Design the fixed nut of a fine vacuum actuator; 200 a year. Lengths run from its front end.

A stainless spindle, M6 x 0.25 with crests of 5.98 mm, turns in it at 36 rpm and travels 25 mm. It pushes the nut rearward with 30 N, and with 100 N if the load jams. The far end of the spindle is driven through a coupling that floats only about 0.1 mm, so the nut must also keep the spindle straight.

The nut sits in a shank with a 7.5 mm bore, against a shoulder at 0 mm. The shank has been pressed into a housing over its last 6 mm or so, which can draw in the bore slightly. At 20.5 mm the rear edge of the shank is staked inwards over the nut, and this squeezes the nut's end. Neither may tighten the thread, which has only 0.015 mm of play. The parts will also be bonded, so leave room for adhesive.

Three zones share the 20.5 mm. The front 6.5 mm are a plain guide, reamed to 6 mm, with 0.02 mm of play on the spindle's crests. It keeps the spindle straight right behind the mouth. Then come 12 mm of thread, or 48 turns. Their flanks have about 110 mm², so 30 N press with only 0.27 MPa.

The last 2 mm are a skirt bored to 6.3 mm. Staking squeezes this skirt and not the thread, and it has room to draw in before it touches the spindle.

Outside, a land at each end measures 7.48 mm and centres the nut in its bore. Between them the waist is 7.4 mm. The gap takes the adhesive and keeps the pressed shank off the thread.

Phosphor bronze runs well against stainless steel. Lands, core and thread are turned in one chucking, so they share an axis.

The part in FreeCAD (millimetres):

```python
"""Nut."""

import FreeCAD as App
import Part
from FreeCAD import Vector

EDGE = 0.3  # edge break and lead-in
SEAT_L = 6
SHANK_L = 15
FLANGE_T = 1
SHANK_END = SEAT_L + FLANGE_T
MOUTH_L = 1
NUT_D, NUT_PLAY = 7.5, 0.02  # a land on the guide and one on the skirt keep the nut in line with the bore of the shank
LAND_L, WAIST_D = 5, 7.4  # the waist between them takes the epoxy, and keeps the pressed shank off the thread
LIP_T = 0.5
SKIRT_D = 6.3
SKIRT_L = 2
NUT_Y = MOUTH_L - SHANK_L
NUT_L = SHANK_END - LIP_T - NUT_Y
SPINDLE_D = 6


def half_section(*points):
    """The half section (radius, y) of a round piece."""
    corners = [Vector(x, y, 0) for x, y in points]
    return Part.Face(Part.makePolygon(corners + corners[:1]))


r, waist, bore, skirt, c = (NUT_D - NUT_PLAY) / 2, WAIST_D / 2, SPINDLE_D / 2, SKIRT_D / 2, EDGE / 2
thread_end = NUT_L - SKIRT_L
nut = half_section((bore, c), (bore + c, 0), (r - EDGE, 0), (r, 2 * EDGE), (r, LAND_L), (waist, LAND_L + EDGE),
                   (waist, thread_end - EDGE), (r, thread_end), (r, NUT_L), (skirt, NUT_L),
                   (skirt, thread_end), (bore, thread_end)).revolve(Vector(0, 0, 0), Vector(0, 1, 0), 360)

result = nut
Part.show(result)
```
